Supports gripped sheet from below, close over a press die. Datum: pivot axis; z toward the pad, x away from the sheet's underside, y along the pivot.

- Shut, nothing may lie beyond x 25.
- It turns 22.5 degrees on an 8 mm pin, between y 0 and −9.7. The upper jaw turns on the same pin: its tail passes at y 4.2 to 9.6, and its 12 mm boss reaches to y 0.05.
- A 9.8 mm roller, y −4.05 to −9.75, runs along x = 0 from z −33.5 (open) to −13.5, and drives the jaw both ways. Over the last 9 mm the jaw must not move, so that the sheet keeps its height.
- An 8 mm wide driver, centred on y 0, runs beside the tail.
- Pad seat at x 11, centred on z 40 and y 0, for a pad 16 mm high with a 12.6 mm groove; M6 screw with a 12.5 mm head.
- The pad brings up to 920 N, the roller 2,150 N.
- 1,000 a year, in drawing oil.

To stand still while the roller moves on, the slot has to point straight at the pivot. It does so for 9.6 mm, then bends into the opening arc. For the open roller it must reach 33.5 × sin 23.5° + 5 = 18.4 mm out, and a short run-out takes it to about 20.3 mm. A tail that ends at 22.3 mm still has some 2 mm of wall there and stays inside the 25 mm.

The roller's contact pressure, some 1,800 MPa, calls for a hard surface on a tough core: 16MnCr5, milled from stock, case-hardened, with the gripping flank ground.

The tail is only 5.4 mm thick, to let the driver pass. Where it meets the 11.6 mm arm, 9.5 mm above the pivot, 920 N bends a section 12.6 mm deep: 920 × 30.5/(5.4 × 12.6²/6) = about 200 MPa, before twist and notch effect. I expect up to 500 MPa with both, so the root has a 4 mm radius and needs a fatigue test.

The tip keeps 3.8 mm under the screw's head.

The part in build123d (millimetres):

```python
"""Lower jaw."""

import math
from build123d import *

LEAD = 0.3  # chamfer at the cam slot and the pivot bore
SHOCK_GIVE = 0.9  # a rubber stop lets the roller run on at most so far past open
PIVOT_D = 8
PIN_PLAY = 0.03  # the pivot pin is bought, so the play lies in the bore
PIN_SHUT, STROKE = 13.5, 20
PIN_OPEN = PIN_SHUT + STROKE
SLOT_W, SLOT_OVERRUN = 10, (0.4, SHOCK_GIVE + 0.1)  # roller travel that the slot allows past shut and past open
LOWER_CAM = (0, 0, [(0, 9.6)], (7, 86), 22.5)
ROLLER_PLAY = 0.2
OPEN_LASH = 1
PAD_W = 16
PAD_T = 17
PAD_WEB = 5
PAD_FILLET = 0.5
PAD_GROOVE = (PAD_T - PAD_WEB) / 2
REACH, JAW_TOP, LIP, LIP_PLAY = 40, 51, 3, 0.05
RELIEF_R = 1.6  # under the lip, for the pad's sharp edge
JAW_FLANK, TAIL_Y, ARM_Y, TIP_Y = -9.6, -4.2, 2, 6.2
CRANK_Z = 27  # above this the tip is centred; below, a 45 degree ramp leads to the flank
LOWER_CRANK = (CRANK_Z - TIP_Y + ARM_Y, CRANK_Z)
HUB_TOP, HUB_BACK, HUB_R, BOSS_D, BOSS_Y, JAW_CHAMFER = 7, -9, 7, 12, -0.05, 0.5
PAD_SCREW_HOLE, JAW_FILLET = 6.6, 0.5  # M6 clearance (ISO 273)
PAD_SEAT = PAD_GROOVE + PAD_WEB
LOWER_HEAD = (14.8, 14)
LIP_Z, SEAT_FOOT = REACH + PAD_W / 2 + LIP_PLAY, REACH - PAD_W / 2 - 1
LOWER_OUTLINE = [
    (PAD_SEAT - LIP, LIP_Z, 0), (PAD_SEAT - LIP, JAW_TOP, 0), (LOWER_HEAD[0], JAW_TOP, 1), (17.5, 28.5, 5), (20.5, 23.5, 0), (22.5, -39.5, 7),
    (HUB_BACK, -38, 14), (HUB_BACK, HUB_TOP, HUB_R), (10, HUB_TOP, 7), (10, 25, 8), (PAD_SEAT, SEAT_FOOT - 2, 5), (PAD_SEAT, LIP_Z, 0)]
LOWER_STEP = ((0, 9.5), (22, 9.5))
STEP_FILLET = 4
UP = (Align.CENTER, Align.CENTER, Align.MIN)


def rounded(corners):
    """A face through corners (x, y, radius)."""
    with BuildSketch(mode=Mode.PRIVATE) as face:
        with BuildLine():
            Polyline([c[:2] for c in corners], close=True)
        make_face()
        for x, y, radius in corners:
            if radius:
                fillet(face.vertices().sort_by_distance((x, y, 0))[0], radius)
    return face.sketch


def cam_path(overtravel, ramp, lock, bend, opening):
    """The middle of the slot in a jaw's tail: the lock, a bend, the arc that swings the jaw, and a straight run-out."""
    shut = Vector(-ROLLER_PLAY / 2, -PIN_SHUT).rotate(Axis.Z, -overtravel)  # set over, so that the roller lies on the flank that grips
    end = Vector(0, -PIN_OPEN).rotate(Axis.Z, opening + OPEN_LASH)
    with BuildLine(mode=Mode.PRIVATE) as path:
        run = Line(shut + Vector(0, SLOT_OVERRUN[0]).rotate(Axis.Z, ramp), shut)
        for radius, length in lock:
            run = JernArc(run @ 1, run % 1, radius, math.degrees(length / radius)) if radius else Line(run @ 1, run @ 1 + (run % 1) * length)
        run = JernArc(run @ 1, run % 1, *bend)
        way = TangentArc(run @ 1, end, tangent=run % 1) % 1
        Line(end, end + way * (math.sqrt(end.dot(way) ** 2 + (PIN_OPEN + SLOT_OVERRUN[1]) ** 2 - PIN_OPEN ** 2) - end.dot(way)))
    return path.wire()


def cam_slot(cam):
    with BuildSketch(mode=Mode.PRIVATE) as slot:
        SlotArc(cam_path(*cam), SLOT_W)
    return slot.sketch


def jaw_outline(corners):
    with BuildSketch(mode=Mode.PRIVATE) as face:
        add(rounded(corners))
        with Locations((PAD_SEAT, LIP_Z - RELIEF_R)):
            Circle(RELIEF_R, mode=Mode.SUBTRACT)
    return face.sketch


def jaw_blank(outline, cam, crank, step, head):
    """The whole jaw: the cranked arm, the thin tail with its cam slot, the hub and the pad screw's hole."""
    with BuildPart(mode=Mode.PRIVATE) as jaw:
        extrude(Plane.XZ.offset(-JAW_FLANK) * jaw_outline(outline), TIP_Y - JAW_FLANK, dir=(0, 1, 0))
        chamfer([e for e in jaw.faces().sort_by(Axis.Y)[0].edges() if e.bounding_box().min.Z < CRANK_Z], JAW_CHAMFER)
        with BuildSketch(Plane.YZ):
            Polygon((-TIP_Y, CRANK_Z), (-TIP_Y, 60), (-20, 60), (-20, CRANK_Z + TIP_Y - 20), align=None)
            Polygon((ARM_Y, -60), (20, -60), (20, crank[1]), (TIP_Y, crank[1]), (ARM_Y, crank[0]), align=None)
        extrude(amount=60, both=True, mode=Mode.SUBTRACT)
        (x0, z0), (x1, z1) = step
        across = Plane((x0, 0, z0), x_dir=(0, 1, 0), z_dir=(x1 - x0, 0, z1 - z0))
        with BuildSketch(across):
            add(rounded([(TAIL_Y, 0, STEP_FILLET), (TAIL_Y, -80, 0), (ARM_Y, -80, 0), (ARM_Y, ARM_Y - TAIL_Y, 0)]))
        extrude(amount=80, both=True, mode=Mode.SUBTRACT)
        with Locations(Plane((0, TAIL_Y, 0), z_dir=(0, 1, 0))):
            Cylinder(BOSS_D / 2, BOSS_Y - TAIL_Y, align=UP)
        fillet(jaw.edges(Select.LAST).filter_by(GeomType.CIRCLE).filter_by(lambda e: e.is_closed).sort_by(Axis.Y)[0], JAW_FILLET)
        extrude(Plane.XZ * cam_slot(cam), -JAW_FLANK + 1, mode=Mode.SUBTRACT, dir=(0, -1, 0))
        chamfer(jaw.faces().sort_by(Axis.Y)[0].inner_wires().edges(), LEAD)
        with Locations(Plane.XZ):
            Cylinder((PIVOT_D + PIN_PLAY) / 2, 40, mode=Mode.SUBTRACT)
        chamfer(jaw.edges(Select.LAST).filter_by(GeomType.CIRCLE).filter_by(lambda e: e.is_closed and e.radius < PIVOT_D / 2 + LEAD), LEAD)
        # The seat's edges are broken, to lead into the pad's groove and clear its corners
        with BuildSketch(Plane.XY.offset(SEAT_FOOT)):
            with Locations((PAD_SEAT, -TIP_Y), (PAD_SEAT, TIP_Y)):
                RegularPolygon(PAD_FILLET, 4)
        extrude(amount=LIP_Z - RELIEF_R - SEAT_FOOT, mode=Mode.SUBTRACT)
        floor, radius = head[0], head[1] / 2
        with BuildSketch(Plane.XY.offset(REACH)):
            add(rounded([(0, 0, 0), (40, 0, 0), (40, radius, 0), (floor, radius, JAW_FILLET), (floor, PAD_SCREW_HOLE / 2, 0), (0, PAD_SCREW_HOLE / 2, 0)]))
        revolve(axis=Axis((0, 0, REACH), (1, 0, 0)), mode=Mode.SUBTRACT)
    return jaw.part


with BuildPart() as jaw:
    add(jaw_blank(LOWER_OUTLINE, LOWER_CAM, LOWER_CRANK, LOWER_STEP, LOWER_HEAD))

result = jaw.part
```
